Rain and grit must stay out of the gears in a trailer jack, so the top of its tube needs a cap. The tube is 57.15 mm outside and its bore nominally 51.95 mm, but bought tube varies from 51.13 to 52.77 mm. Its edge has a notch, 5 mm wide and 5 mm deep, on one side.

Below the tube's top edge, the gears come up to 4.5 mm, and in the first 10 mm they reach out to 21 mm from the axis. The cap has to clear them.

It should go on with a knock and stay on over bumpy roads, down to -20 °C. The owner has to be able to get it off with a screwdriver, many times over the years. 50,000 a year.

The bore varies by 1.6 mm, so a plain plug would be loose in one tube and jam in the next. This cap grips with two thin ring fins on a slimmer skirt. They are 53.75 mm across, about 1 mm more than the widest bore, and fold back as the cap goes in. The skirt stands 2 mm clear of the nominal bore to give them room. LDPE is soft enough for that; the grip in frost and after years of creep is still to be tested.

The fins sit 6 and 9 mm down. Folded back, the upper one reaches up into the notch, but the lower one stays below it and closes the bore all round. The skirt is 10 mm deep with a 1.2 mm wall, and passes outside the gears.

The rim is 56.5 mm across, just inside the tube's edge. A lug fills the notch to 3.5 mm and leaves 1.5 mm under it for the screwdriver. The cap is injection moulded, with two slides forming the fins.

The part in FreeCAD (millimetres):

```python
"""Cap. The rim lies on z = 0. The fins are drawn as moulded; the bore folds them back like barbs."""

from math import radians, tan
import FreeCAD as App
import Part
from FreeCAD import Vector

INCH = 25.4
DRAFT = 0.6  # degrees, in moulds
TUBE_D = 2.25 * INCH
TUBE_WALL = 2.6  # nominal; bought tube is up to 0.3 over or under size, and its wall up to 10%
BORE_R = TUBE_D / 2 - TUBE_WALL
NOTCH_W, NOTCH_H = 5, 5
CAP_D, CAP_H, CAP_EDGE = 56.5, 4.5, 4
PRY_GAP = 1.5  # under the lug, for a screwdriver
CAP_WALL, SKIRT_H, SKIRT_PLAY = 1.2, 10, 2  # the play is room for the fins to fold into
FINS_AT, FIN_ROOT, FIN_TIP, FIN_R = (6, 9), 1, 0.8, 0.3  # ring fins on the skirt, below the notch
CAP_GRIP = 0.9  # the fins stand so far over the bore: shrunk by frost, they still overlap it at 0.3 over size and a wall 10% under

skirt, crest, lean = BORE_R - SKIRT_PLAY, BORE_R + CAP_GRIP, SKIRT_H * tan(radians(DRAFT))
inside = (skirt - CAP_WALL - 2 * lean, CAP_H - CAP_WALL)


def face_xz(points, y=0):
    points = [Vector(x, y, z) for x, z in points]
    return Part.Face(Part.makePolygon(points + points[:1]))


def turn(points):
    return face_xz(points).revolve(Vector(0, 0, 0), Vector(0, 0, 1), 360)


def circles(shape):
    return [e for e in shape.Edges if isinstance(e.Curve, Part.Circle)]


cap = turn([(0, CAP_H), (0, CAP_H - CAP_WALL), inside, (skirt - CAP_WALL, -SKIRT_H), (skirt - lean, -SKIRT_H), (skirt, 0),
            (CAP_D / 2, 0), (CAP_D / 2 - 0.2, CAP_H)])
cap = cap.makeFillet(CAP_EDGE, [e for e in circles(cap) if abs(e.Curve.Center.z - CAP_H) < 1e-4])
cap = cap.makeFillet(CAP_WALL, [e for e in circles(cap) if abs(e.Curve.Center.z - inside[1]) < 1e-4])

for depth in FINS_AT:
    fin = turn([(skirt - lean, FIN_ROOT / 2 - depth), (skirt - lean, -FIN_ROOT / 2 - depth),
                (crest, -FIN_TIP / 2 - depth), (crest, FIN_TIP / 2 - depth)])
    cap = cap.fuse(fin)

# fin roots
roots = [e for e in circles(cap) if e.Curve.Radius < skirt and -SKIRT_H + FIN_R < e.Curve.Center.z < -FIN_R]
cap = cap.makeFillet(FIN_R, roots)

# lug, for a screwdriver to pry on
lug_w, lug_h = NOTCH_W - 0.4, NOTCH_H - PRY_GAP
lug_foot = lug_w - 2 * lug_h / tan(radians(88))
lug = face_xz(
    [(-lug_w / 2, 0), (-lug_foot / 2, -lug_h), (lug_foot / 2, -lug_h), (lug_w / 2, 0)], y=-(skirt - 1)
).extrude(Vector(0, -(SKIRT_PLAY + TUBE_WALL + 0.4), 0))

result = cap.fuse(lug)
Part.show(result)
```
